On top of a spraying drone's canopy is a 236 mm opening to the electronics. It needs a cover that lifts off by hand, without tools, and keeps out rain, spray and washing jets.

Heights are from the plane where the cover's rim ends.

- Round the opening runs a ledge, part of a dome of 732 mm radius whose crown would be 17 mm up. The ledge ends at radius 144, in a step whose foot is at radius 145, level with the rim.
- Four magnets, 10 mm across and 3 mm thick, are glued on the ledge at radius 134. Four equal ones go on the cover, face to face with them.
- A rubber lip at radius 122 leans outward and stands 6.6 mm off the ledge when free.
- Antennas leave a free radius of 180 mm for lifting, and a hollow in the canopy lets a finger under the rim. At the hollow the ledge ends at radius 139, 3.7 mm up.

Needed: 200 a year, for use in full sun.

Two magnets face to face are 6 mm thick, so the inside must run 6 mm above the ledge everywhere. That makes it a dome of 738 mm radius on the same centre. The 6.6 mm lip is then pressed by 0.6 mm all round, and water runs off the top.

At this volume a vacuum-formed skin suits a shallow cover 300 mm across. ASA stands the sun. It is formed over a raised tool, because the face that touches the tool is the accurate one, and here that is the inside, where magnets and seal bear.

The wall is 2 mm. The skirt leans 5° to leave the tool, and a 6 mm outer radius keeps the sheet from thinning at the corner. Inside, the skirt is at radius 148, which clears the foot of the ledge's step by 3 mm and overlaps the ledge like a pot lid, so a jet can't strike the seal directly, except at the finger hollow. There the ledge's end is 9 mm in from the skirt and 3.7 mm up, which is a slope of 22°. The hollow's outer edge, at radius 170 and 9.7 mm below the rim, stops jets steeper than 24°, but one that rises at about 23° passes under the rim and reaches the lip. As the lip leans outward, the jet presses it against the cover, but a test with jets must aim there too.

The part in FreeCAD (millimetres):

```python
"""Lid. z = 0 is the floor under the drone; the rim ends at z = 554."""

import FreeCAD as App
import Part
from FreeCAD import Vector
from math import atan2, cos, radians, sin, sqrt

SKIN = 2
LID_R, LID_Z, LID_TOP, LID_CROWN, LID_EDGE, LID_DRAFT = 150, 554, 579, 740, 6, 5


def lid_body(inset=0):
    r, crown, edge = LID_R - inset, LID_CROWN - inset, LID_EDGE - inset
    lean = radians(LID_DRAFT)
    up = Vector(-sin(lean), 0, cos(lean))  # along the wall
    out = Vector(cos(lean), 0, sin(lean))  # square to the wall
    middle = Vector(0, 0, LID_TOP - LID_CROWN)  # of the crown's sphere
    floor, rim = Vector(0, 0, LID_Z), Vector(r, 0, LID_Z)

    # centre of the edge rounding: its radius inside both the wall and the crown
    start = rim - out * edge
    w = start - middle
    along = w.dot(up)
    centre = start + up * (sqrt(along**2 - w.dot(w) + (crown - edge) ** 2) - along)

    angle = atan2(centre.x, centre.z - middle.z)
    radial = Vector(sin(angle), 0, cos(angle))
    between = (out + radial).normalize()
    top = middle + Vector(0, 0, crown)
    crown_mid = middle + Vector(sin(angle / 2), 0, cos(angle / 2)) * crown
    crown_end = middle + radial * crown
    wall_end = centre + out * edge

    half = Part.Wire([
        Part.Arc(top, crown_mid, crown_end).toShape(),
        Part.Arc(crown_end, centre + between * edge, wall_end).toShape(),
        Part.LineSegment(wall_end, rim).toShape(),
        Part.LineSegment(rim, floor).toShape(),
        Part.LineSegment(floor, top).toShape(),
    ])
    return Part.Face(half).revolve(Vector(0, 0, 0), Vector(0, 0, 1), 360)


lid = lid_body().cut(lid_body(SKIN))

result = lid
Part.show(result)
```
